The front cover of a crossbeam keeps branches and rain off a rotator and its hoses, and comes off for service. This part is the flat frame that lies on the beam and carries a hollow dome; 40 are needed a year. From the middle of the beam's lower edge, the beam's window spans ±160 mm from 12 to 230 mm up, with a neck ±80 mm wide open to the top at 286 mm. Tapped M10 holes wait at (±136, 263) and (±210, 128). The dome's foot measures ±176 mm, from 70 to 246 mm up, and is open behind, where the rotator bulges into it. Two rubber buffers, 50 mm across, stand at (±220, 16) and must stay clear. Loads are knocks from branches.

Only knocks load this frame, so 4 mm S355 is enough, cut flat by laser.

The buffers decide its width: they begin 195 mm from the middle, so the sides stop at 190 mm. The lower pair of screws sits further out at 210 mm, and a rounded ear of 16 mm radius reaches out to each.

Inside, the opening follows the beam's window at the sides and top, so the plate stays as clear of the rotator as the beam does. Its lower edge is raised to 82 mm, and the plate itself closes the window below that. The dome's foot thus laps the plate by 16 mm at the sides and 12 mm at the bottom, enough for a weld everywhere but across the neck.

The neck stays open at the top like the beam's. The lower edge sags in a shallow curve, 18 mm at the middle. Holes of 11 mm give the M10 screws some play.

The part in CadQuery (millimetres):

```python
"""Cover rim. Heights count from a line 376 mm below the beam's lower edge, which is FLOOR_Z here."""

import math
import cadquery as cq

CLEAR = {3: 3.4, 4: 4.5, 5: 5.5, 6: 6.6, 8: 9, 10: 11, 12: 13.5, 16: 17.5}
BEAM_TOP = 662
FLOOR_Z = 376
SHOULDER_X = 175
NOTCH_X = 80
WINDOW = (160, 388, 606)
FRONT_SCREWS = [(-136, 639), (136, 639), (-210, 504), (210, 504)]
RIM_T = 4
RIM_HALF = 190
RIM_SAG = 16
BULGE_BASE = (176, 446, 622)
EAR_R = 16
SAG_R = 1000

ear = FRONT_SCREWS[3]
top = BEAM_TOP - 2
sill = BULGE_BASE[1] + 12

# The ear's flanks touch its circle and meet in a tip, which is rounded later.
out = ear[0] - RIM_HALF
flank = math.atan2(24, out) - math.asin(EAR_R / math.hypot(out, 24))
tip = (ear[0] + EAR_R / math.sin(flank), ear[1])

# The lower edge sags in a wide arc between two straight slopes.
slope = math.atan2(2 * RIM_SAG, RIM_HALF)
lowest = FLOOR_Z - 2 * RIM_SAG + SAG_R * (1 / math.cos(slope) - 1)
sag_end = (SAG_R * math.sin(slope), lowest + SAG_R * (1 - math.cos(slope)))

half = [
    (SHOULDER_X - 5, top),
    (RIM_HALF, BEAM_TOP - 20),
    (RIM_HALF, ear[1] + 24),
    tip,
    (RIM_HALF, ear[1] - 24),
    (RIM_HALF, FLOOR_Z),
    sag_end,
]
other_half = [(-x, z) for x, z in reversed(half)]

rim = (
    cq.Workplane("XZ")
    .polyline(half)
    .threePointArc((0, lowest), other_half[0])
    .polyline(other_half[1:], includeCurrent=True)
    .close()
    .extrude(RIM_T)
)

# window, and the notch that opens it to the top
window = (
    cq.Workplane("XZ")
    .center(0, (sill + WINDOW[2]) / 2)
    .rect(2 * WINDOW[0], WINDOW[2] - sill)
    .extrude(RIM_T)
)
notch = (
    cq.Workplane("XZ")
    .center(0, (sill + top) / 2)
    .rect(2 * NOTCH_X, top - sill)
    .extrude(RIM_T)
)
rim = rim.cut(window.union(notch))

# rounded corners (x, z, r), the same on both sides
corners = [
    (RIM_HALF, BEAM_TOP - 20, 10),
    (RIM_HALF, ear[1] + 24, 8),
    (*tip, EAR_R),
    (RIM_HALF, ear[1] - 24, 8),
    (RIM_HALF, FLOOR_Z, 6),
    (NOTCH_X, WINDOW[2], 8),
    (WINDOW[0], WINDOW[2], 20),
    (WINDOW[0], sill, 20),
]
for x, z, r in corners:
    for side in (-1, 1):
        corner = cq.selectors.NearestToPointSelector((side * x, -RIM_T / 2, z))
        rim = rim.edges(corner).fillet(r)

screws = cq.Workplane("XZ").pushPoints(FRONT_SCREWS).circle(CLEAR[10] / 2).extrude(RIM_T)

result = rim.cut(screws)
```
